DNA samples are loaded side by side on the upper edge of a thin vertical gel. One comb does two jobs: during casting it forms that edge straight, and then, turned over, it divides the lanes. Heights are in mm above the gel's edge.

- The gel lies between two glass plates 0.4 mm apart, within 0.05 mm, and two side spacers 170 mm apart. The spacers are polyester film, and their thickness sets the gap.
- The front plate reaches 27 mm. The rear plate is notched down to 3 mm across the gel's width, and buffer covers the notch.
- A lid closes the space at 28 mm.
- At least 32 lanes, to suit multichannel pipettes of 9 mm pitch. Their flat tips come in over the notch.
- Pushed in and drawn out by hand, in wet gloves, at 1 to 3 N.
- TBE buffer at up to 55 °C; washed with detergent and ethanol.
- 200 combs a year.

Half the pipette's pitch gives lanes of 4.5 mm, so a multichannel pipette fills every second lane and then the ones between. Thirty-six lanes take 36 x 4.5 = 162 mm of the 170 mm, and need 37 teeth.

The comb must fill the 0.4 mm gap, so I cut it from 0.4 mm polyester film, which stands up to buffer, detergent and ethanol. The gap may be anything from 0.35 to 0.45 mm: a comb 0.05 mm too thick would jam, and one 0.05 mm too thin would let samples seep past the teeth. So each comb must be cut from the same sheet as the spacers that it is used with. A laser cuts the fine teeth without tooling, which suits 200 a year.

Each tooth is 6 mm long and tapers from 3.5 mm to a 0.5 mm tip, which leaves 4 mm of gel edge open per lane. The lower 3 mm stand between the plates. The upper 3 mm show above the notch, where the pipette's tip enters; the gap there starts at 2.5 mm.

The other long edge is straight, for casting. The film is 169.4 mm wide, 0.3 mm clear of each spacer, and 26 mm high, so it stays 2 mm under the lid. Four slots, 8 x 3 mm, give a hold for drawing it out.

CAD program (FreeCAD, mm):

```python
"""Comb. Shark teeth at half a multichannel pipette's pitch, and four slots to draw it by."""

import FreeCAD as App
import Part
from FreeCAD import Vector

GEL_W = 170
GEL_T = 0.4
COMB_H = 26
LANES = 36
LANE_PITCH = 4.5
TOOTH_H = 6
TOOTH_TIP = 0.5
SLOT_L = 8
SLOT_W = 3


def slot(x, y):
    r = SLOT_W / 2
    c = SLOT_L / 2 - r
    wire = Part.Wire([
        Part.LineSegment(Vector(x - c, y - r, 0), Vector(x + c, y - r, 0)).toShape(),
        Part.Arc(Vector(x + c, y - r, 0), Vector(x + c + r, y, 0), Vector(x + c, y + r, 0)).toShape(),
        Part.LineSegment(Vector(x + c, y + r, 0), Vector(x - c, y + r, 0)).toShape(),
        Part.Arc(Vector(x - c, y + r, 0), Vector(x - c - r, y, 0), Vector(x - c, y - r, 0)).toShape(),
    ])
    return Part.Face(wire).extrude(Vector(0, 0, GEL_T))


half_w = (GEL_W - 0.6) / 2
half_root = LANE_PITCH / 2 - TOOTH_TIP

points = [Vector(-half_w, TOOTH_H, 0)]
for i in range(LANES + 1):
    x = (i - LANES / 2) * LANE_PITCH
    points += [
        Vector(x - half_root, TOOTH_H, 0),
        Vector(x - TOOTH_TIP / 2, 0, 0),
        Vector(x + TOOTH_TIP / 2, 0, 0),
        Vector(x + half_root, TOOTH_H, 0),
    ]
points += [
    Vector(half_w, TOOTH_H, 0),
    Vector(half_w, COMB_H, 0),
    Vector(-half_w, COMB_H, 0),
]
comb = Part.Face(Part.makePolygon(points + [points[0]])).extrude(Vector(0, 0, GEL_T))

slots = [slot((i - 1.5) * 8 * LANE_PITCH, COMB_H - TOOTH_H) for i in range(4)]
result = comb.cut(slots)
Part.show(result)
```
